Design the cover that closes a drive-wheel bearing housing on a floor cart and holds its 70 x 90 x 10 mm shaft seal. The housing has a 110 mm bore and four M6 threads on a 124 mm circle, the first 20° from its grease inlet. In half the housings a locating ring of 100 mm bore lies 4 mm inside the housing's face, and the cover must hold it against up to 14 kN of side thrust; in the others the bearing floats, and may slide to within 4 mm of that face. A 70 mm sleeve turns in the seal, and its 88 mm flange runs 12 mm outside the housing's face; where the bearing floats, the sleeve moves with it, and the flange runs 9.8 to 14 mm outside. Heads of M16 screws, 24 mm across, stand 85 mm from the axis. The floor is dusty and sometimes wet, and 240 covers are needed a year.

Every working surface here is round and shares one axis, so I turn the cover from C45 hollow bar and then drill it. A 109.9 mm spigot, 4 mm long, centres it in the housing. Inside its chamfers the spigot's end meets the ring from 100 to about 108 mm across, and 14 kN on that is 11 MPa.

The seal sits in a 90 mm bore, 10.5 mm deep, with a lead-in so that the seal's rim isn't cut during pressing. Behind it a 1.5 mm lip with a 74 mm hole backs the seal and clears the sleeve by 2 mm all round.

The flange is 140 mm across, which leaves almost 3 mm to the M16 heads. It is 9 mm thick, so 3 mm remain to the turning flange outside where a ring locates the bearing. Where the bearing floats, 0.8 mm stays free once it has slid fully inward; a 10 mm thick cover would be 0.2 mm too thick there, and the sleeve's flange would rub on it. Four 6.6 mm holes take the M6 screws.

The part in FreeCAD (millimetres):

```python
"""Bearing cover. Its outer face lies on z = 0 and the housing's face on z = 9; the spigot points up, and x points to the grease inlet."""

import math
import FreeCAD as App
import Part
from FreeCAD import Vector

CLEAR = {3: 3.2, 4: 4.5, 5: 5.5, 6: 6.6, 8: 9, 10: 11, 12: 13.5, 16: 17.5}
COVER, COVER_BORE = [(140, 9), (109.9, 4)], [(74, 1.5), (90, 10.5), (98, 1)]  # where the bearing floats, the sleeve's flange comes to 9.8 from the housing
COVER_PCD = 124
COVER_TURN = 20


def ring(diameter, count, start=0):
    """Points on a pitch circle."""
    turns = [math.radians(start + 360 * k / count) for k in range(count)]
    return [(diameter / 2 * math.cos(a), diameter / 2 * math.sin(a)) for a in turns]


def contour(rows, lead, inside=False):
    """Radius and height of each corner of a stepped shaft or bore, with a lead-in chamfer on every proud edge."""
    points, z, way = [], 0, -1 if inside else 1
    for k, (d, long) in enumerate(rows):
        drops = [way * (d - rows[j][0]) / 2 if 0 <= j < len(rows) else 2 * lead for j in (k - 1, k + 1)]
        first, last = (min(lead, long / 3) if drop > lead else 0 for drop in drops)
        points += [(d / 2 - way * first, z), (d / 2, z + first)] if first else [(d / 2, z)]
        z += long
        points += [(d / 2, z - last), (d / 2 - way * last, z)] if last else [(d / 2, z)]
    return points


def turned(outside, inside, lead=1):
    """A piece turned about z, standing on z = 0."""
    corners = contour(outside, lead) + contour(inside, lead, True)[::-1]
    points = [Vector(r, 0, z) for r, z in corners]
    profile = Part.Face(Part.makePolygon(points + points[:1]))
    return profile.revolve(Vector(0, 0, 0), Vector(0, 0, 1), 360)


def holes(piece, d, z0, z1, spots):
    """Cuts upright round holes in the piece."""
    return piece.cut([Part.makeCylinder(d / 2, z1 - z0, Vector(x, y, z0)) for x, y in spots])


COVER_SCREWS = ring(COVER_PCD, 4, COVER_TURN)

cover = turned(COVER, COVER_BORE)
cover = holes(cover, CLEAR[6], 0, COVER[0][1], COVER_SCREWS)

result = cover
Part.show(result)
```
